A swinging frame senses film tension inside a carriage. It needs an upright shaft to swing on, through 25°, all day.

Measure from the upper face of the carriage's bottom plate. The top plate's underside is at 588 mm. Both plates are 12 mm aluminium and may be drilled on the shaft's axis. The frame has two plastic bushes with 12 mm bore; the outer faces of their flanges are at 4 mm and 560 mm. The frame must stay at that height with a few tenths of a millimetre of play, and its weight rests on the shaft.

A spring near the top and the film together push sideways with up to 270 N at the upper bush, 32 mm below the top plate, and with 50 N at the lower one. Dusty air, no lubrication. 250 a year.

The bushes call for a smooth 12 mm shaft, and the plates for a length of 588 mm between faces. It is turned from free-cutting steel, since it needs only grooves, chamfers and threaded ends, and is zinc plated.

An M6 thread in each end, 17 mm deep, takes a screw through the plate. Shaft and plates are then clamped face to face, and the shaft also ties the plates together.

Two circlips hold the frame. The lower one sits directly under the bottom flange and carries the weight. The upper groove starts at 560.3 mm, which leaves about 0.3 mm of play. Circlips let the shaft stay one diameter throughout, so it slides in from one end through both bushes.

The upper push is the worst case. Taken as simply supported, the shaft sees about 8 N m at the bush and 7 N m at the 11.5 mm groove floor, 47 MPa in both places.

The model, in CadQuery:

```python
"""Dancer pivot."""

import cadquery as cq

PITCH = {3: 0.5, 4: 0.7, 5: 0.8, 6: 1, 8: 1.25, 10: 1.5, 12: 1.75}
PLATE_T = 12
BASE_Z = 60
TOP_Z = 660
BASE_TOP = BASE_Z + PLATE_T
FRAME_H = TOP_Z - BASE_TOP
ROD_D = 12
DANCER_T = 6
DANCER_Z = (77, 625)
CIRCLIPS = {20: (1.2, 19, 1.3), 12: (1, 11.5, 1.1)}  # DIN 471: thickness, groove, its width


def tapped(body, z, way, d, depth):
    """Cuts a blind thread, with its core hole three pitches deeper."""
    core = round(d - PITCH[d] + 0.01, 1)
    core_depth = depth + 3 * PITCH[d]
    hole = (
        cq.Workplane("XZ")
        .polyline([
            (0, z),
            (d / 2, z),
            (d / 2, z + way * depth),
            (core / 2, z + way * depth),
            (core / 2, z + way * core_depth),
            (0, z + way * (core_depth + 0.3 * core)),
        ])
        .close()
        .revolve(360, (0, 0), (0, 1))
    )
    return body.cut(hole)


def groove(body, z, shaft):
    """Cuts the groove whose lower flank is at z, for that shaft's circlip."""
    _, floor, width = CIRCLIPS[shaft]
    ring = cq.Workplane("XY", origin=(0, 0, z)).circle(shaft).circle(floor / 2).extrude(width)
    return body.cut(ring)


ROD_CLIP = CIRCLIPS[ROD_D][0]
PIVOT_CLIPS = (DANCER_Z[0] - 1 - ROD_CLIP, DANCER_Z[1] + DANCER_T + 1.3)
d = ROD_D
length = FRAME_H
thread = 6
grooves = [z - BASE_TOP for z in PIVOT_CLIPS]

bar = cq.Workplane("XY").circle(d / 2).extrude(length).edges("%CIRCLE").chamfer(0.5)
bar = tapped(bar, 0, 1, thread, 2 * thread + 5)
bar = tapped(bar, length, -1, thread, 2 * thread + 5)
for z in grooves:
    bar = groove(bar, z, d)

result = bar
```
